Four supports carry the control panel of a snow blower on a cross bar. I want one shape for all four, which makes 12,000 a year.

Positions: x forward of the axle, z above ground, and y to the left from the support's right face.
- Cross bar: 25 mm square, front face at x = −660.5, middle at z = 973.5. An M8 bolt goes through it at y = 22.
- Panel: underside at z = 1,033.8. At one support a rocker switch hangs from it in the plate's plane, and reaches forward to x = −649 and down to about z = 1,008.
- A 12 mm interlock rod runs through all four supports at x = −643, z = 935, and turns in them.
- Two of the supports each carry a hand lever on an M8 screw at x = −560, z = 910. Shifting speeds loads it with up to about 500 N.
- One support holds the end of a cable sheath. Its M6 adjuster stands upright at x = −638, y = −12, with the sheath leaving downward near z = 820.

The supports stand in the open, under the panel, in wet and salt.

The pivots, rod and panel all line up in one upright plane, so a flat plate with two bent tabs is enough. I blank it from 3 mm S235, bend it, weld it under the panel and powder coat it.

The rear tab turns left and lies flat on the bar's front face. It is 30 mm high and has a 9 mm hole for the bolt, 22 mm out, where a spanner can reach past the plate. The lower tab turns right and has a 6.2 mm hole for the cable's adjuster. The two tabs turn opposite ways because the bolt and the cable lie on opposite sides.

The plate's top edge meets the panel at z = 1,033.8 over about 72 mm. Above z = 1,000 the rear edge is cut back 12 mm, to x = −642.5, which clears the switch by about 6 mm. Its front reaches to x = −538, which leaves 22 mm of plate ahead of the lever's pivot. Below that, it slopes back to the cable's tab. The pivot hole is 8.2 mm. The rod's hole is 12.4 mm, loose enough for a rod that turns in four plates at once. Every support has all the holes, used or not, so one blanking tool serves.

The part in CadQuery (millimetres):

```python
"""Dash bracket."""

from math import cos, radians, sin
import cadquery as cq

X, Y, Z = cq.Vector(1, 0, 0), cq.Vector(0, 1, 0), cq.Vector(0, 0, 1)
M8 = 9
EYE = 6.2
PLATE = 3
TUBE = 28
GRIP_Z = 1000
BAR, BAR_X = 25, -673
ROD_D, ROD_X, ROD_Z = 12, -643, 935  # the interlock's cross rod
DASH_Z = 1035
DASH_T = 1.2
SPEED_PIVOT = (-560, -174, 910)


def polar(r, angle):
    return r * cos(radians(angle)), r * sin(radians(angle))


def flange(origin, outward, up, width, leg, t):
    """A bend of radius t and its leg. It starts at origin on the sheet's far face, and turns from outward toward up."""
    outer, inner = polar(2 * t, -45), polar(t, -45)
    end = t / 2 + leg
    return (
        cq.Workplane(cq.Plane(origin, outward, outward.cross(up)))
        .moveTo(-1, 0)
        .lineTo(0, 0)
        .threePointArc((outer[0], 2 * t + outer[1]), (2 * t, 2 * t))
        .lineTo(2 * t, end)
        .lineTo(t, end)
        .lineTo(t, 2 * t)
        .threePointArc((inner[0], 2 * t + inner[1]), (0, t))
        .lineTo(-1, t)
        .close()
        .extrude(width / 2, both=True)
    )


BAR_Z = GRIP_Z - TUBE / 2 - BAR / 2
BRACKET_BOLT = 22
SHEATH_STOP, SHEATH_OFF = (-638, 825), -12

rear, top = BAR_X + BAR / 2 + 2 * PLATE, DASH_Z - DASH_T
part = (
    cq.Workplane("XZ")
    .polyline([
        (rear + 12, top), (rear + 12, 1000), (rear, 992), (rear, SHEATH_STOP[1]),
        (SHEATH_STOP[0] + 16, SHEATH_STOP[1]), (-538, 896), (-538, 930), (-570, top),
    ])
    .close()
    .moveTo(*SPEED_PIVOT[::2]).circle(8.2 / 2)
    .moveTo(ROD_X, ROD_Z).circle((ROD_D + 0.4) / 2)
    .extrude(-PLATE)
    .union(flange((rear, 0, BAR_Z), -X, Y, 30, 34, PLATE))
    .union(flange((SHEATH_STOP[0], PLATE, SHEATH_STOP[1]), -Z, -Y, 32, 24, PLATE))
)
bolt_hole = (
    cq.Workplane("YZ", origin=(rear, BRACKET_BOLT, BAR_Z))
    .circle(M8 / 2)
    .extrude(10, both=True)
)
sheath_hole = (
    cq.Workplane("XY", origin=(SHEATH_STOP[0], SHEATH_OFF, SHEATH_STOP[1]))
    .circle(EYE / 2)
    .extrude(10, both=True)
)

result = part.cut(bolt_hole).cut(sheath_hole)
```
